- Closes one face of a fan carrier, holds the fan and keeps fingers out. The same part must serve inlet and outlet: 200,000 a year.
- Datum: outer face z = 0, fan axis at the centre, inside toward -z.
- Bay: 128.5 high (y); the part slides in it along x. 138 is available along x.
- Fan: 120 square, face at z = -6, holes on a 105 square. Rubber bushes in them, bore 2.8, run 3.5 into the fan; their 6.5 mm shoulders must be pressed to 4.0 long. Nothing else may touch the fan. At the outlet three screw heads stand 2.1 out of its face, within 13 of the axis.
- Side walls: outer faces at x = ±65.7, 2 thick (1.9 at the edge of the one at -x), edges at z = -2.2. Each has hooks 18.5 long at y = 0 and ±51, reaching z = -0.2, with barbs standing 0.9 out that catch at z = -2. The walls must not give inward.
- A tab 14.5 x 1.1 at x = -38, y = 61.4 reaches z = -0.3.
- Top and bottom walls: between y = 60.5 and 62.1, and likewise at -y, their edges come to z = -2.2, between rim and baffle. Farther out they stay behind z = -5.2, and behind z = -10 where the rim has its tab (x = 3, y = 63).
- Two loose hinge pins, 3 mm, end at z = -2.5, at x = -62.1 and y = 36 and 50 (at the inlet y = -36 and -50). The face must keep them in.
- Blades start 13.4 behind the face, outside a 46 mm hub. A test finger at 30 N must miss them, yet air must pass freely.
- V-0, 60 °C.

Open area and finger safety pull against each other, so the grille has thin bars with depth behind them. Round a 45 mm disc run four rings, 2 wide, and eight curved spokes. The widest gap is 8.5. Ribs behind the spokes are 3.3 deep and stay 0.7 off the fan; three rings have ribs of 1.2. I estimate that a finger enters 10.3 and bends the grille by 2.5, which leaves 0.6 and has to be tested.

PC-ABS V0 is injection moulded in a straight pull, with five pin gates in dimples so that the thin rings fill. Windows through the face let the tool form the ledges for the barbs without slides.

Four tapered pegs, 7.5 long, enter the bushes. A baffle 3.7 high stiffens the frame and stops 0.3 short of the fan, so little air leaks round it. Two ramped nubs behind each side wall keep the barbs caught.

The model, in CadQuery:

```python
"""Guard. Its outer face lies on z = 0. Turned over, the same moulding closes the inlet."""

import math

import cadquery as cq

WIDTH, DEPTH, HEIGHT = 136, 50, 128
WALL, PLAY, DRAFT, CORNER = 2, 0.2, 0.5, 2.5
RIM_SIDE, RIM_TOP, RIM_H = 2.1, 1.8, 5
SIDE_X = WIDTH / 2 - RIM_SIDE - PLAY  # outer face of both side walls
HOOK_PITCH, HOOK_L, BARB, WINDOW_W = 51, 18.5, 0.9, 3.6
TAB_X = -38
TAB_L = 14.5
DISC_D, RING_D, RING_STEP, RINGS, BAR = 45, 64, 20.4, 4, 2
MOUTH_D, MOUTH_W, MOUTH_H = 136, 116, 119
SPOKES, SPOKE = 8, [(19.5, -8), (42, 1.5), (51.6, 9.1), (62, 9.5)]
SPOKE_RIB_H, RING_RIB_H = 3.3, 1.2  # behind the bars, against a finger's push
GATE_PITCH, GATE_PIP = 110, 1.6
GATES = [(0, 0), *((x * GATE_PITCH / 2, y * GATE_PITCH / 2) for x in (-1, 1) for y in (-1, 1))]
PEG_D = 3
FAN_GAP = 0.3
BAFFLE_W, BAFFLE_H, BAFFLE_T = 119.6, 121, 1.4
SPACER_X, SPACER_L, SPACER_H = 3, 10, 3
RIB = 1.3  # thickness of the nubs behind the side walls
FAN = 120
FAN_T = 38
HOLE_PITCH = 105
STAND_OFF = (DEPTH - FAN_T) / 2 - WALL  # from a guard's back to the fan
FLANGE = 3.5


def turned(*profile):
    """A solid of revolution about z from (radius, z) corners."""
    return cq.Workplane("XZ").polyline(profile).close().revolve(360, (0, 0, 0), (0, 1, 0))


def drafted(sketch, depth, angle):
    """A sketch extruded toward -z, with draft on all its sides."""
    return sketch.extrude(depth, taper=angle).mirror("XY")


def disc(radius, depth, angle):
    """A round plate below z = 0 with a drafted edge."""
    end = radius - depth * math.tan(math.radians(angle))
    return turned((0, 0), (radius, 0), (end, -depth), (0, -depth))


def ring(diameter, depth, angle):
    """A round bar below z = 0 with draft on both sides."""
    return disc(diameter / 2 + BAR / 2, depth, angle).cut(disc(diameter / 2 - BAR / 2, depth, -angle))


def spoke_outline(width):
    """The outline of a curved spoke with round ends."""
    sweep_out = cq.Edge.makeThreePointArc(*(cq.Vector(*p) for p in SPOKE[:3]))
    hook = cq.Edge.makeTangentArc(sweep_out.endPoint(), sweep_out.tangentAt(1), cq.Vector(*SPOKE[3]))

    def beside(arc, at, side):
        t = arc.tangentAt(at)
        p = arc.positionAt(at) + cq.Vector(-t.y, t.x, 0) * (side * width / 2)
        return p.x, p.y

    tip = hook.positionAt(1) + hook.tangentAt(1) * (width / 2)
    tail = sweep_out.positionAt(0) - sweep_out.tangentAt(0) * (width / 2)
    return (
        cq.Workplane("XY")
        .moveTo(*beside(sweep_out, 0, -1))
        .threePointArc(beside(sweep_out, 0.5, -1), beside(sweep_out, 1, -1))
        .threePointArc(beside(hook, 0.5, -1), beside(hook, 1, -1))
        .threePointArc((tip.x, tip.y), beside(hook, 1, 1))
        .threePointArc(beside(hook, 0.5, 1), beside(hook, 0, 1))
        .threePointArc(beside(sweep_out, 0.5, 1), beside(sweep_out, 0, 1))
        .threePointArc((tail.x, tail.y), beside(sweep_out, 0, -1))
        .close()
        .val()
    )


def spokes(depth, angle):
    """All spokes, below z = 0, with draft on their sides."""
    end = spoke_outline(BAR - 2 * depth * math.tan(math.radians(angle)))
    spoke = cq.Solid.makeLoft([spoke_outline(BAR), end.moved(cq.Location((0, 0, -depth)))], True)
    turns = [
        spoke.rotate(cq.Vector(0, 0, 0), cq.Vector(0, 0, 1), k * 360 / SPOKES) for k in range(SPOKES)
    ]
    return cq.Workplane(obj=cq.Compound.makeCompound(turns))


def rounded(width, height, radius):
    return cq.Sketch().rect(width, height).vertices().fillet(radius)


def guard_room():
    """The room inside the guard's rim."""
    return (
        cq.Workplane("XY", origin=(0, 0, -RIM_H))
        .placeSketch(rounded(WIDTH - 2 * RIM_SIDE, HEIGHT - 2 * RIM_TOP, 0.5))
        .extrude(RIM_H - WALL, taper=DRAFT)
    )


baffle_h, nub = STAND_OFF - FAN_GAP, SIDE_X - WALL - 0.15
rings = [RING_D + k * RING_STEP for k in range(RINGS)]

# the spokes and a ring behind the disc's edge
spider = (
    spokes(SPOKE_RIB_H, 1)
    .intersect(cq.Workplane("XY").box(MOUTH_W + 2, MOUTH_H + 0.6, 4 * SPOKE_RIB_H))
    .union(disc(DISC_D / 2 - 0.3, SPOKE_RIB_H, 1))
    .cut(disc(DISC_D / 2 - 0.3 - BAR, SPOKE_RIB_H, -1))
)

bars = spokes(WALL, -4).union(disc(DISC_D / 2, WALL, -4))
for d in rings:
    bars = bars.union(ring(d, WALL, -4))
openings = (
    drafted(cq.Workplane("XY").rect(MOUTH_W, MOUTH_H), WALL, 4)
    .intersect(disc(MOUTH_D / 2, WALL, 4))
    .cut(bars)
)

# stiffens the frame and bars the air's way round the fan
widening = 2 * baffle_h * math.tan(math.radians(DRAFT))
baffle = drafted(cq.Workplane("XY").rect(BAFFLE_W, BAFFLE_H), baffle_h, DRAFT).cut(
    cq.Workplane("XY", origin=(0, 0, -baffle_h))
    .rect(BAFFLE_W - 2 * BAFFLE_T + widening, BAFFLE_H - 2 * BAFFLE_T + widening)
    .extrude(baffle_h, taper=DRAFT)
)

guard = (
    cq.Workplane("XY", origin=(0, 0, -RIM_H))
    .placeSketch(rounded(WIDTH, HEIGHT, CORNER))
    .extrude(RIM_H, taper=DRAFT)
    .faces(">Z")
    .edges()
    .fillet(0.5)
    .cut(guard_room())
)

# a tab stands out from the rim's edge; the carrier's walls leave room for it
spacer = cq.Workplane("XY").moveTo(SPACER_X, (HEIGHT - RIM_TOP) / 2).rect(SPACER_L, RIM_TOP)
guard = guard.union(drafted(spacer, SPACER_H, 1).translate((0, 0, -RIM_H)))

guard = guard.cut(openings).union(spider.translate((0, 0, -WALL)))
for d in rings[:-1]:
    guard = guard.union(ring(d, RING_RIB_H, 1).translate((0, 0, -WALL)))

# windows: the rim behind each is the ledge for a barb
windows = (
    cq.Workplane("XY")
    .rarray(2 * (SIDE_X + BARB + 0.1) - WINDOW_W, HOOK_PITCH, 2, 3)
    .rect(WINDOW_W, HOOK_L + 2 * PLAY)
    .extrude(-WALL)
)
tab_y0, tab_y1 = FAN / 2 + PLAY, HEIGHT / 2 - 1.4
tab_window = (
    cq.Workplane("XY")
    .moveTo(TAB_X, (tab_y0 + tab_y1) / 2)
    .rect(TAB_L + 2 * PLAY, tab_y1 - tab_y0)
    .extrude(-WALL)
)
guard = guard.cut(windows).cut(tab_window).union(baffle.translate((0, 0, -WALL)))

# two nubs back each side wall, so that its barbs stay caught; their ramps meet its edge while the barbs still bend it in
ramp = (
    cq.Workplane("XZ")
    .polyline(
        [
            (0, 0),
            (nub + 0.1, 0),
            (nub, -WALL - 1.3),
            (nub - 1.1, -WALL - baffle_h),
            (0, -WALL - baffle_h),
        ]
    )
    .close()
    .extrude(HOOK_PITCH, both=True)
)
nub_x0, nub_x1 = MOUTH_W / 2 + 1, nub + 1
for y in (-HOOK_PITCH / 2, HOOK_PITCH / 2):
    rib = cq.Workplane("XY").moveTo((nub_x0 + nub_x1) / 2, y).rect(nub_x1 - nub_x0, RIB)
    backing = drafted(rib, baffle_h, 1).translate((0, 0, -WALL)).intersect(ramp)
    guard = guard.union(backing)
    # draft leaves the side wall at -x thinner at its edge than the one at +x
    guard = guard.union(backing.rotate((0, 0, 0), (0, 0, 1), 180).translate((-0.1, 0, 0)))

# pegs for the fan's mounts
peg_h, peg_slope = STAND_OFF + FLANGE, math.tan(math.radians(DRAFT))
peg_end = PEG_D / 2 - peg_h * peg_slope
peg = turned(
    (0, 0),
    (PEG_D / 2, 0),
    (peg_end + 0.3 * peg_slope, 0.3 - peg_h),
    (peg_end - 0.3, -peg_h),
    (0, -peg_h),
)
for x in (-HOLE_PITCH / 2, HOLE_PITCH / 2):
    for y in (-HOLE_PITCH / 2, HOLE_PITCH / 2):
        guard = guard.union(peg.translate((x, y, -WALL)))

# gate dimples
dimple = turned((GATE_PIP / 2, 0), (GATE_PIP / 2 + 0.1, -0.5), (1.2, -0.5), (1.7, 0))
for x, y in GATES:
    guard = guard.cut(dimple.translate((x, y, 0)))

result = guard
```
